- Two of these carry the overhanging part of an A4 sheet while it is fed, short edge first, into a desk machine. 8,000 a year.
- Datum: front face of the machine.
- Table: 49 mm deep, level; the sheet's front edge starts at its far end. The sheet is 297 mm long and weighs under 20 g.
- Socket in the table for each arm: 14 x 8 mm at the top and 0.2 mm larger at the bottom, the long side across the feed, centred 7.5 mm behind the datum. It is 12 mm deep and open below, with free space under it.
- The arm may reach 150 mm in front of the datum.
- Fitted and removed by hand, without tools, for packing.
- A stray touch of 2 N at the tip must do no harm.

A sheet that starts 49 mm behind the front has its centre of gravity 99 mm in front of it. The arm reaches 116 mm, so the sheet lies on it without being held. With 15 mm lying on the table, that makes it 131 mm long.

It is a flat blade, 18 mm wide and 2.5 mm thick, moulded in ABS. The ends are round and the upper edges have a 1.2 mm radius, so that paper doesn't catch. A touch of 2 N at the tip gives about 2 x 117 / 18 = 13 MPa at the table's edge. It can also lever the legs out of the socket (2 x 117 / 6.9 = 34 N), without harm.

Two legs, 1.8 mm thick, spring together in the socket, and their 0.6 mm barbs catch under it. The barbs slope at 45° on the holding side too, so a firm pull frees the arm. The mould parts under the blade, with two slides for the outsides of the legs.

The model, in CadQuery:

```python
"""Support arm. Origin: under the arm, in the middle of its two snap legs."""

from math import radians, tan
import cadquery as cq

ARM_L = 131
ARM_W = 18
ARM_T = 2.5
ARM_BACK = 15
SOCKET, SOCKET_Y, SOCKET_DEPTH, LEG_T, BARB = (14, 8), 7.5, 12, 1.8, 0.6

x, ramp, tip = SOCKET[0] / 2 - 0.05, 0.05 - SOCKET_DEPTH, -SOCKET_DEPTH - 3.5

arm = (
    cq.Workplane("XY")
    .center(0, ARM_BACK - SOCKET_Y - ARM_L / 2)
    .slot2D(ARM_L, ARM_W, 90)
    .extrude(ARM_T)
    .faces(">Z")
    .edges()
    .fillet(1.2)
)

leg_w = SOCKET[1] - 0.35
widening = -2 * tip * tan(radians(0.5))
pad = (
    cq.Workplane("XY", origin=(0, 0, tip))
    .rect(ARM_W, leg_w)
    .workplane(offset=-tip)
    .rect(ARM_W + widening, leg_w + widening)
    .loft(ruled=True)
)

leg = (
    cq.Workplane("XZ")
    .polyline([(x - LEG_T - 0.1, 0), (x, 0), (x, ramp), (x + BARB, ramp - BARB), (x + BARB, ramp - BARB - 0.5),
               (x - 0.4, tip), (x - LEG_T + 0.1, tip)])  # a 45 degree catch that a pull of about 30 N frees
    .close()
    .extrude(5, both=True)
    .intersect(pad)
)

result = arm.union(leg).union(leg.mirror("YZ"))
```
